Needed: a screwed stop that holds the spring of a small hand valve, and lets the valve's plug be taken out for cleaning. Depths count inward from the mouth of its port.

- Port: M12 × 0.75, threaded to 4.7 mm, flat floor at 6.0 mm, with a 9.7 mm opening in the floor.
- Spring: 8.2 mm outside, 6.4 mm inside. Its outer end must rest at 1.8 mm depth, where it pushes outward with 20 N.
- That force must not depend on how hard the stop is tightened.
- A 6 mm stem passes through the middle, turns a quarter turn, and stays in place while the stop is undone.
- A knob's hub turns 1 mm outside the port's mouth.
- A tool can reach it only from the end, through a 12 mm recess.
- Leaked dilute acid, dilute base or ethanol may reach it.
- Yearly need: 3,000.

To make the spring force independent of the fitter's hand, the bush screws down until its foot lands on the port's floor. It is 6 mm long, so it then sits flush with the mouth and clear of the knob. The foot bears on a ledge 0.65 mm wide.

The spring sits in an 8.4 mm pocket, under a web 1.8 mm thick. The web's 6.2 mm hole leaves the stem 0.1 mm all round.

With the stem in the middle, a plain screwdriver can't be used. A slot 1.6 mm wide and 0.9 mm deep runs across the face for a forked driver. Even if the web were only 0.9 mm thick everywhere, the shear would be 20 / (2π × 4.2 × 0.9) = 0.8 MPa.

PVDF is firm enough for a fine thread and resists dilute acid and ethanol, but not every dilute base: above about pH 12 it can crack under stress, and 0.1 M caustic soda is at pH 13. A tightened bush is under stress, so it must be made of ETFE instead, which resists all three and carries 0.8 MPa with ease. It is injection moulded, and below the thread the foot is reduced to 11 mm so that it enters freely.

The model, in build123d:

```python
"""Plug bush. Screwed down to the floor of its port, it backs the spring; undone, it frees the plug for cleaning."""

from build123d import *

BUSH_PORT = (12, 0.75, 6, 4.7)
PLUG_SHOULDER = 8.2
PLUG_FACE = 16
PLUG_SPRING_D = 8.2
PLUG_SPRING_L = 6
STEM_D = 6
DOWN = (Align.CENTER, Align.CENTER, Align.MAX)
CUT = Mode.SUBTRACT


def turned(*profile):
    """A solid of revolution about z."""
    with BuildPart() as p:
        with BuildSketch(Plane.XZ):
            Polygon(*profile, align=None)
        revolve(axis=Axis.Z)
    return p.part


d, _, depth, tapped = BUSH_PORT
seat, room, hole = PLUG_SHOULDER + PLUG_SPRING_L - PLUG_FACE, PLUG_SPRING_D / 2 + 0.1, STEM_D / 2 + 0.1
with BuildPart() as p:
    add(turned((room + 0.05, -depth), (5.5, -depth), (5.55, -tapped), (d / 2, 0.4 - tapped), (d / 2, 0), (hole, 0), (hole, seat), (room, seat)))
    Box(1.6, d + 1, 0.9, align=DOWN, mode=CUT)  # for a forked driver

result = p.part
```
